- Axle of a planet pinion, held in two walls. Positions in mm from the front wall's outer face.
- Bores 20 H7: front wall 0 to 4.7, rear wall 39.2 to 47.2. The pin may not stand out of either.
- Two needle rows K 20x26x13 run directly on it, at 6.7 to 19.7 and 24.2 to 37.2.
- 3.57 kN sideways at mid-length and 37 N m of tilt from the helical teeth, with the pinion turning at 4,400 rpm; 4.7 kN outward at 6,000 rpm, without turning.
- Oil at up to 3 bar arrives at 43.4 from the side facing the shaft, through a 2.9 hole. It must leave between the needle rows, on the side facing away from the shaft, by holes of at least 2 mm.
- A 3 m6 x 10 dowel enters at 43.4 from the outer side and stops 5.3 from the pin's axis.
- 5 mm soft steel balls are available as plugs.
- 600,000 a year.

Since the needles roll on the pin itself, it is 100Cr6, hardened through and ground centreless to 20 h5. All holes are drilled before hardening. It is 47 mm long, 0.1 short of each wall's outer face, and chamfered to lead in.

A 4.7 mm drilling from the front end stops 2 mm short of the rear. A 5 mm ball, 0.3 tight, closes it ahead of the outlet. Oil enters and leaves by 2.5 mm ports. The outlet faces outward, so rotation helps the flow.

The dowel's seat lies opposite the inlet, on the same line, so both are drilled from one side. It is 3.1 mm wide and 6.6 deep; the dowel goes 4.7 in and stops the pin from turning or sliding. Bending is low, nominally at most about 60 MPa at mid-length under the 4.7 kN. The front end is hollowed to 14 mm for 9 mm.

The model, in CadQuery:

```python
"""Pinion pin. Its +X faces away from the shaft.

Its front end is z = 0, 0.1 behind the front wall's outer face. The values named _Z
are measured from the shaft's front tip instead; that face lies at CAGE_Z.
"""

from math import radians, tan
import cadquery as cq

CAGE_Z = 140.4
PLATE = 5
FLANGE_Z = 179.6
SPOT_DEPTH = 0.3
WALL_Z = CAGE_Z + PLATE - SPOT_DEPTH
PIN_BORE = 20
LOCK_Z = 183.8
PINION_Z = (WALL_Z + FLANGE_Z) / 2
PIN_D, PIN_Z, PIN_L, PIN_CHAMFER = PIN_BORE, CAGE_Z + 0.1, 47, 0.6  # 20 h5, inner raceway of the K 20x26x13 and a push fit in the walls
HOLLOW_D, HOLLOW_DEPTH = 14, 9  # hollow in the pin's front end, its depth
PIN_WAY_D, PIN_WAY_DEPTH, PORT_D = 4.7, 44, 2.5  # oil drillings in the pin
LOCK_HOLE_D, LOCK_DEPTH = 3.1, 6.6  # seat of the lock pin


def drilled(d, depth, point=140):
    """What a drill takes out along +Z; depth is that of the full diameter."""
    tip = depth + d / 2 / tan(radians(point / 2))
    return (
        cq.Workplane("XZ")
        .polyline([(0, 0), (d / 2, 0), (d / 2, depth), (0, tip)])
        .close()
        .revolve(360, (0, 0, 0), (0, 1, 0))
    )


pin = (
    cq.Workplane("XY")
    .circle(PIN_D / 2)
    .extrude(PIN_L)
    .faces("<Z or >Z")
    .edges()
    .chamfer(PIN_CHAMFER)
    .cut(drilled(HOLLOW_D, HOLLOW_DEPTH))
    .cut(drilled(PIN_WAY_D, PIN_WAY_DEPTH))
)

# seat of the lock pin, and oil inlet opposite
lock_seat = (
    drilled(LOCK_HOLE_D, LOCK_DEPTH, 118)
    .rotate((0, 0, 0), (0, 1, 0), -90)
    .translate((PIN_D / 2, 0, LOCK_Z - PIN_Z))
)
inlet = (
    cq.Workplane("YZ", origin=(-PIN_D / 2, 0, LOCK_Z - PIN_Z))
    .circle(PORT_D / 2)
    .extrude(PIN_D)
)

# oil outlet between the needle rows
outlet = (
    cq.Workplane("YZ", origin=(0, 0, PINION_Z - PIN_Z))
    .circle(PORT_D / 2)
    .extrude(PIN_D / 2)
)

result = pin.cut(lock_seat).cut(inlet).cut(outlet)
```
